- Holds four soft copper pins apart near their free ends, inside an ultra-high-vacuum port, and steadies them against the port's wall.
- Datum: the port's axis. The tube's bore is 34.9 mm, and the spacer must slide in through it.
- Pins 2.4 across stand on a 25 circle, 90° apart.
- On the chamber side, an insulating tube 4 across and 2.7 in the bore stands round each pin, and must be located sideways. On the other side, sleeves 4.8 across rest against the spacer.
- Some ports also carry a folded metal shield on the axis, held by one M2.5 screw and nut.
- Up to 500 V between pins and wall; nearby connectors reach about 320 °C.
- Forces are only the pins' own weight and handling.
- 75 a year.

Heat, vacuum and 500 V together call for a ceramic. At 75 a year, machinable glass ceramic wins over alumina, because it can be turned from rod and drilled with ordinary tools, with no firing or diamond grinding.

The disc is 33.5 across, which leaves 0.7 mm a side in the port. It slides in easily, yet stops the pins from wandering. It is 4 thick.

Four 2.7 holes take the pins with 0.3 of play. On the chamber side each opens into a 4.4 pocket, 2 deep, which locates the insulating tube. The other side stays flat, so the 4.8 sleeves bear on it. Between pocket and rim 2 mm of ceramic remain.

A 2.7 hole in the middle takes the shield's screw. Every spacer has it, so one piece serves all ports. The outer edges are chamfered 0.3 against chipping.

The model, in FreeCAD:

```python
"""Pin spacer. Keeps the soft conductors apart at their free ends, and steadies them in the port's bore."""

import FreeCAD as App
import Part
from FreeCAD import Vector
from math import sqrt

SMALL_EDGE = 0.3
CLEAR_M2_5 = 2.7
PIN_CIRCLE = 25
PIN_SPAN, PAIR_CLOCK = PIN_CIRCLE / sqrt(2), 45  # two neighbouring pins carry one filament or electrode
STANDOFF_SEAT = 4.4
STANDOFF_SUNK = 2
SPACER_D = 33.5
SPACER_T = 4
SHEATH_BORE = 2.7


def spin(angle):
    return App.Placement(Vector(0, 0, 0), App.Rotation(Vector(0, 0, 1), angle))


def rims(part, d):
    """The circular edges of that diameter."""
    return [e for e in part.Edges if isinstance(e.Curve, Part.Circle) and abs(2 * e.Curve.Radius - d) < 1e-4]


PIN_PAIRS = [spin(angle) * App.Placement(Vector(PIN_SPAN / 2, 0, 0), App.Rotation()) for angle in (PAIR_CLOCK, PAIR_CLOCK + 180)]  # x points outward
PIN_PLACES = [pair.multVec(Vector(0, side * PIN_SPAN / 2, 0)) for pair in PIN_PAIRS for side in (-1, 1)]

part = Part.makeCylinder(SPACER_D / 2, SPACER_T)
part = part.makeChamfer(SMALL_EDGE, rims(part, SPACER_D))
part = part.cut(Part.makeCylinder(CLEAR_M2_5 / 2, SPACER_T))
for place in PIN_PLACES:
    part = part.cut(Part.makeCylinder(SHEATH_BORE / 2, SPACER_T, place))
    part = part.cut(Part.makeCylinder(STANDOFF_SEAT / 2, STANDOFF_SUNK, place))

result = part
Part.show(result)
```
